Overload trips in a circuit breaker use a bimetal strip that bends upwards and lifts a trip bar. Design the bracket that holds the strip's root, feeds it current and lets the factory set the tripping point.

Distances run forward from the vertical face to which the bracket is brazed; heights count from the strip's underside.

- The strip is 1.2 mm thick and up to 7 mm wide. It starts at 11.5 mm and runs forward to 53.5 mm. The trip bar is at 50 mm.
- A set screw M2.5 x 8, on a vertical axis at 8 mm, is turned once from below. Turning it in must raise the strip's free end.
- In some positions a 2 mm resistor lead is brazed on from below, at height -7.5 mm. It comes from the front and ends at 10.3 mm.
- The housing wall is 3.6 mm to one side of the screw's axis.
- Current: 35 A continuously, or 620 A for 20 ms.
- 360,000 a year.

The bracket is a C of 1.5 mm brass strip, open to the front, because the adjustment works by spreading it. The screw sits in the lower leg and pushes against the upper one, which carries the bimetal. The upper leg tilts about the rear bend. The trip bar is 50 / 8 = 6.25 times as far from that bend as the screw, so a small turn is enough.

- **Upper leg.** It reaches 16.5 mm forward and gives the strip a 5 mm lap for brazing.
- **Lower leg.** It reaches 15.5 mm forward, so the resistor lead gets a lap of 5.2 mm.
- **Thread.** The sheet alone would hold 1.5 / 0.45 = 3.3 turns of M2.5. A collar 1.1 mm high, drawn from the sheet in the die, makes it 5.8.
- **Width.** At 7 mm it clears the housing wall by 0.1 mm and carries 35 / 10.5 = 3.3 A/mm².

Brass conducts well enough for this short path, and is ductile enough for the collar and the bends. The same piece serves with or without the resistor lead.

The part in build123d (millimetres):

```python
"""Bimetal bracket. Y = 0 is the brazed face, Z = 0 the strip's underside, and forward is -Y.

RISER_Y and BIMETAL_TIP count from an origin 41.5 in front of the brazed face.
"""

from build123d import *

STRIP = 1.5
RISER_Y = 42.25
BIMETAL_TIP = -12
BIMETAL_L = 42
BIMETAL_LAP = 5
BRACKET_W, BRACKET_Y = 7, RISER_Y - STRIP / 2
ADJUSTER_Y = -8
ADJUSTER_D = 2.5
ADJUSTER_COLLAR = 1.1
BRACKET = [(-15.5, -6.75), (-STRIP / 2, -6.75), (-STRIP / 2, -STRIP / 2), (BIMETAL_TIP + BIMETAL_L - BIMETAL_LAP - BRACKET_Y, -STRIP / 2)]
LOW = (Align.CENTER, Align.CENTER, Align.MIN)


def side(x=0):
    return Plane.YZ.offset(x)


def band(line, thickness, bend=1):
    """The edge of a strip along a centre line, bent with an inside radius of bend x thickness."""
    with BuildSketch() as edge:
        with BuildLine():
            FilletPolyline(*line, radius=(bend + 0.5) * thickness) if len(line) > 2 else Line(*line)
        trace(line_width=thickness)
    return edge.sketch


def strip(line, thickness, x0, x1, bend=1):
    with BuildPart() as part:
        with BuildSketch(side(x0)):
            add(band(line, thickness, bend))
        extrude(amount=x1 - x0)
    return part.part


with BuildPart() as bracket:
    add(strip(BRACKET, STRIP, -BRACKET_W / 2, BRACKET_W / 2))
    with Locations((0, ADJUSTER_Y, BRACKET[0][1] - STRIP / 2 - ADJUSTER_COLLAR)):  # collar, M2.5, for the calibration screw
        Cylinder((ADJUSTER_D + STRIP) / 2, ADJUSTER_COLLAR, align=LOW)
        Cylinder(ADJUSTER_D / 2, 2 * STRIP, align=LOW, mode=Mode.SUBTRACT)

result = bracket.part
```
